A photoelectric switch tells our stacker that a pallet is fully on the forks. Please design what holds it to the lifting carriage, 150 a year.

Take the lower of two M5 threads in the carriage plate's edge as zero, with u toward the fork tips and v up.

- The second thread is at v = 158. The edge is 20 mm wide, centred on the threads.
- The switch is 22 x 34 x 12 mm and weighs 20 g. Its centre belongs at u = 31, v = 155. It leans 20 degrees, so that it looks down and toward the pallet.
- It has two M3 threads, 10 mm either side of its centre along its length. It must sit on the inner side of your part, in front of the carriage plate.
- Nothing may pass u = 70, where the pallet can touch.

The carriage jolts when it lands. Dry indoor air.

The switch weighs only 20 g, so position matters more than strength. One flat piece of 3 mm S235, laser-cut and zinc plated, puts all four holes in one cut. The 20 degree lean is then fixed by the hole pattern and needs no adjustment.

The flag lies on the carriage plate's edge, with its rear edge flush with the plate's back. Two 5.5 mm holes take M5 screws 158 mm apart, so a knock can't turn it. Two 3.4 mm holes take the switch's M3 screws from outside, and the body sits behind the sheet in front of the carriage plate.

At the top the flag is 55 mm wide, to reach from the screw to the switch. Its front edge ends at u = 45, 25 mm short of where a pallet can touch. Between the screws it is a slanting strip, about 22 mm wide at its narrowest. Corners are rounded, 3 to 10 mm.

The model, in CadQuery:

```python
"""Switch flag.

The lower M5 thread is at x = -15, y = 180. x runs away from the fork tips and y runs up, so the brief's u is -15 - x and its v is y - 180.
The sheet lies on the plate's edge at z = 0, and the switch sits below z = 0.
"""

import math
import cadquery as cq

CLEAR = {3: 3.4, 4: 4.5, 5: 5.5, 6: 6.6, 8: 9, 10: 11, 12: 13.5, 14: 15}
PLATE_X = -25
PLATE_T = 20
FLAG_T, FLAG_SCREW_Z, FLAG_EYE, EYE_TILT = 3, (180, 338), (-46, 335), 20


def polar(radius, angle):
    return radius * math.cos(math.radians(angle)), radius * math.sin(math.radians(angle))


def circle_of(diameter, count, start=0):
    return [polar(diameter / 2, start + 360 * k / count) for k in range(count)]


PLATE_BACK = PLATE_X + PLATE_T
FLAG_SCREW_X = PLATE_X + PLATE_T / 2
EYE_SCREW = 10
EYE_SCREWS = [(FLAG_EYE[0] + x, FLAG_EYE[1] + z) for x, z in circle_of(2 * EYE_SCREW, 2, 90 - EYE_TILT)]


def make_switch_flag():
    low, high = FLAG_SCREW_Z[0] - 16, FLAG_SCREW_Z[1] + 18
    # (u, v, radius)
    corners = [
        (PLATE_BACK, low, 3),
        (PLATE_BACK, low + 30, 10),
        (-32, high - 38, 5),
        (PLATE_BACK, high - 38, 3),
        (PLATE_BACK, high, 3),
        (-60, high, 6),
        (-30, low, 6),
    ]
    flag = (
        cq.Workplane("XY")
        .polyline([(u, v) for u, v, _ in corners])
        .close()
        .pushPoints([(FLAG_SCREW_X, z) for z in FLAG_SCREW_Z])
        .circle(CLEAR[5] / 2)
        .pushPoints(EYE_SCREWS)
        .circle(CLEAR[3] / 2)
        .extrude(FLAG_T)
    )
    for u, v, radius in corners:
        corner = cq.selectors.NearestToPointSelector((u, v, FLAG_T / 2))
        flag = flag.edges("|Z").edges(corner).fillet(radius)
    return flag


result = make_switch_flag()
```
